Please design the roller on which a robot's nose runs. Its axle is a plain steel pin, 3 mm across and 20 mm long, which lies 10 mm above the floor. The pin turns in a fork, and the roller must hold it so that it cannot creep out sideways.

From the middle of the axle, the fork's cheeks stand 7.3 mm away at each side. The head of the swivel stem hangs above the roller and limits its radius to 10.4 mm.

It carries 4 N all the time and takes blows up to 30 N at door sills. The fork swivels whenever the robot turns, so the roller is also twisted on the spot. Floors may be wet from mopping. 100,000 a year.

The axle height sets the radius at 10 mm. The width of 14 mm leaves 0.3 mm to each cheek.

Acetal takes up little water, so its press fit holds on damp floors, and it is hard enough to roll easily. The bore is 0.07 mm under the pin. It grips along the full 14 mm, and the roller between the cheeks then keeps the pin from wandering.

The tread is crowned, from a radius of 10 mm in the middle to 8.8 mm at the ends. It touches the floor near its middle and scrubs less when the fork swivels.

A solid roller would be thick to mould and would sink as it cools. Ring-shaped pockets from both ends leave a hub, a 2 mm web in the middle and a rim up to 2.8 mm thick. The mould parts at the middle, where the crown is widest, and needs no slides.

CAD program (CadQuery, mm):

```python
"""Caster roller, drawn on end: z runs along the axle, and the origin is the axle's middle."""

import math
import cadquery as cq

SIDES = (1, -1)  # the roller's two ends, toward +z and -z
PRESS = 0.07
CASTER_R = 10
CASTER_W = 14
CASTER_PIN_D = 3


def make_caster_roller():
    half, hole = CASTER_W / 2, (CASTER_PIN_D - PRESS) / 2
    part = (
        cq.Workplane("XZ")
        .moveTo(CASTER_R - 1.2, -half)
        .threePointArc((CASTER_R, 0), (CASTER_R - 1.2, half))
        .lineTo(hole, half)
        .lineTo(hole, -half)
        .close()
        .revolve(360, (0, 0), (0, 1))
    )
    lean = (half - 1) * math.tan(math.radians(1.5))
    for side in SIDES:
        pocket = (
            cq.Workplane("XZ")
            .polyline([
                (6.6 / 2, side * half),
                (14.6 / 2, side * half),
                (14.6 / 2 - lean, side * 1),
                (6.6 / 2 + lean, side * 1),
            ])
            .close()
            .revolve(360, (0, 0), (0, 1))
        )
        part = part.cut(pocket)
    return part


result = make_caster_roller()
```
